Please design the plate that closes the top of a racing quadcopter's arm joint and carries its boards. Datum: the craft's centre, on the arms' top face; x to the left, y to the tail.

- Four standoffs, 5 mm across, stand on the plate at (±13.5, ±23.5). M3 screws reach them from below.
- Four more M3 screws come up through the arm roots at (±4.5, ±13). Nobody can reach above them once the boards are in, and anything there must rise less than 4.8 mm above the plate's top.
- Four M2 board screws pass up at (±10, ±10), with their heads underneath.
- A 10 mm capacitor lies along y at the tail and is tied down at y = 21.5 with a 2.5 mm wide cable tie.

In a crash one motor takes 150 N, 59 mm beyond the standoff screw. The root screw is 14 mm further in, so it sees about 650 N. The craft flies outdoors and every gram counts. We need 300 a year.

The root screws need threads that nobody has to hold, so this plate carries press nuts in 4.2 mm holes. A nut made for 1.5 mm sheet has a 1.3 mm shank, which stays inside the plate and leaves the arm's face flat. That sets the thickness.

With a 6.3 mm flange the nut bears on 17 mm², so 650 N presses the plate at about 38 MPa. 7075-T6 takes that easily. The plate is drilled and routed from sheet in one set-up, then anodised.

The outline is about 35 x 56 mm and reaches round the standoffs. Their holes are 3.2 mm and the board screws' holes 2.2 mm. A 21 x 13 mm window in the middle saves about 1 g. At the tail, two 3.2 mm holes at x = ±3.3 let the tie through and leave a 3.4 mm web for it to pull on.

The model, in build123d:

```python
"""Protective plate."""

from build123d import *

GUARD_T = 1.5
POST_X = 13.5
POST_Y = 23.5
ROOT_X, ROOT_Y = 4.5, 13  # inner arm screws
STACK = 20  # 20 x 20 M2 board pattern
M2_CLEAR, M3_CLEAR = 2.2, 3.2
EDGE_R = 1.2
LOWER_QUARTER = [(0, 24), (13, 28.2), (17.4, 24.6), (17.4, 19), (16.2, 13), (15.8, 0)]
MIDDLE_W, MIDDLE_L, MIDDLE_R = 21, 13, 3  # window in the middle
PRESS_NUT_HOLE = 4.2
LASH_X, LASH_Y = 3.3, 21.5  # holes for the capacitor's cable tie
ROTORS = {"front left": (1, -1, -1, 98), "front right": (-1, -1, 1, 77), "rear right": (-1, 1, -1, 24), "rear left": (1, 1, 1, 3.5)}


def four(x, y):
    return [(sx * x, sy * y) for sx, sy, _, _ in ROTORS.values()]


def both_sides(half):
    return half + [(-x, y) for x, y in half[::-1] if x]


def outline(points, radius=0):
    with BuildSketch() as shape:
        with BuildLine():
            Polyline(*points, close=True)
        make_face()
        if radius:
            fillet(shape.vertices(), radius)
    return shape.sketch


def lower_plate(thickness, root_hole, stack_hole, *tie_holes):
    with BuildPart() as plate:
        extrude(outline(both_sides(LOWER_QUARTER + [(x, -y) for x, y in LOWER_QUARTER[-2::-1]]), 2 * EDGE_R), amount=thickness, dir=(0, 0, 1))
        with BuildSketch():
            RectangleRounded(MIDDLE_W, MIDDLE_L, MIDDLE_R)
        extrude(amount=thickness, mode=Mode.SUBTRACT)
        with Locations(*four(POST_X, POST_Y), *tie_holes):
            Hole(M3_CLEAR / 2)
        with Locations(*four(ROOT_X, ROOT_Y)):
            Hole(root_hole / 2)
        with GridLocations(STACK, STACK, 2, 2):
            Hole(stack_hole / 2)
    return plate.part


result = lower_plate(GUARD_T, PRESS_NUT_HOLE, M2_CLEAR, (LASH_X, LASH_Y), (-LASH_X, LASH_Y))
```
